Battery and electronics of an outdoor cleaning robot are reached through a hatch in its deck. This part covers the hatch. Positions are from the centre of the opening's rim, heights from the deck.
- Rim: upright sheet, 394 × 220 mm outside, 10 mm high.
- A 6 mm foam gasket, glued to the part, is squeezed to 4 mm on the rim.
- Two hinges in front: their flat faces stand 207 mm ahead, with M3 threads 7 mm high at 74 and 86 mm to either side.
- Magnet catch behind: 8 × 44 mm, centred 206 mm back, 12 mm high. It pulls with 90 N on a 2 mm steel striker glued to the part.
- A beacon with an M16 stud and a 48 mm base stands on top, 3 mm behind centre.
- One hand must open it, at about 50 N.
- The deck ends 251 mm behind centre.
- Rain and spray run off the deck. 200 a year.

Water should drip off outside the rim, so I make a shallow pan: 2 mm 5052 sheet, 420 × 240 mm, with 14 mm flanges all round. At 200 a year laser and press brake do this without tooling, and 5052 folds without cracking. The top's underside lies 14 mm above the deck, which squeezes the gasket to 4 mm, and the flanges end 2 mm above the deck.

The pan sits 3 mm behind the rim's centre. That leaves 8 mm inside the front flange and 14 mm at the rear, where the magnet needs its 8 mm. The front flange lies on the hinge faces and has four 3.4 mm holes.

For the hand, the top runs on flat as a tab, 22 mm long and 72 mm wide with rounded corners. A flange can't be folded where the tab passes, so the rear flange stops on either side, and a strip can be welded into the gap. A 16.4 mm hole takes the beacon's stud.

CAD program (CadQuery, mm):

```python
"""Lid. Built as it lies on the brake, top face down. The origin is the middle of the top face, 3 mm behind the rim's centre, and x runs to the rear. LID_Z and HINGE_Z are heights above the ground, where the deck lies at 161. The tab is left standing between the halves of the rear flange."""

import cadquery as cq

CLEAR = {3: 3.4, 4: 4.5, 5: 5.5, 6: 6.6, 8: 9}
SHEET = 2


def grid(xs, ys):
    return [(x, y) for x in xs for y in ys]


def both(size, centre=0):
    return centre - size, centre + size


LID_L = 420
LID_W = 240
LID_H = 14
LID_Z = 177
TAB_L, TAB_W = 22, 72
HINGE_Y = 80
HINGE_Z = 170
HINGE_LEAF_SCREWS = grid(both(6), (-2,))
BEACON_STUD = 16


def folded(span, run, high, thickness):
    """A sheet on z = 0 with a flange folded up at each end of its span along x."""
    low = (True, True, False)
    outside = cq.Workplane("XY").box(span, run, high, centered=low).edges("|Y and <Z").fillet(2 * thickness)
    inside = (
        cq.Workplane("XY", origin=(0, 0, thickness))
        .box(span - 2 * thickness, run, high, centered=low)
        .edges("|Y and <Z")
        .fillet(thickness)
    )
    return outside.cut(inside)


def pan(long, wide, high, thickness):
    """A sheet on z = 0 with four flanges folded up, and relieved corners."""
    corner = 2 * thickness + 0.5
    sheet = folded(long, wide - 2 * corner, high, thickness).union(
        folded(wide, long - 2 * corner, high, thickness).rotate((0, 0, 0), (0, 0, 1), 90)
    )
    side_ears = (
        cq.Workplane("XY", origin=(0, 0, corner))
        .pushPoints(grid((0,), both((wide - thickness) / 2)))
        .rect(long - 2 * thickness - 0.4, thickness)
        .extrude(high - corner)
    )
    end_ears = (
        cq.Workplane("XY", origin=(0, 0, corner))
        .pushPoints(grid(both((long - thickness) / 2), (0,)))
        .rect(thickness, wide - 2 * thickness - 0.4)
        .extrude(high - corner)
    )
    return sheet.union(side_ears).union(end_ears)


def shifted(points, x=0, y=0):
    return [(p[0] + x, p[1] + y) for p in points]


LID_SCREWS = [p for y in both(HINGE_Y) for p in shifted(HINGE_LEAF_SCREWS, y, HINGE_Z)]

root, tip = LID_L / 2 - 3 * SHEET, LID_L / 2 + TAB_L

gap = cq.Workplane("XY", origin=(root, 0, 0)).box(
    tip - root, TAB_W + 2 * SHEET, 2 * LID_H, centered=(False, True, True)
)
tab = (
    cq.Workplane("XY", origin=(root, 0, 0))
    .box(tip - root, TAB_W, SHEET, centered=(False, True, False))
    .edges("|Z and >X")
    .fillet(14)
)
stud_hole = cq.Workplane("XY").circle((BEACON_STUD + 0.4) / 2).extrude(SHEET)
screw_holes = (
    cq.Workplane("YZ", origin=(-LID_L / 2, 0, 0))
    .pushPoints([(y, LID_Z - z) for y, z in LID_SCREWS])
    .circle(CLEAR[3] / 2)
    .extrude(SHEET)
)

lid = pan(LID_L, LID_W, LID_H, SHEET).cut(gap).union(tab).cut(stud_hole).cut(screw_holes)

result = lid
```
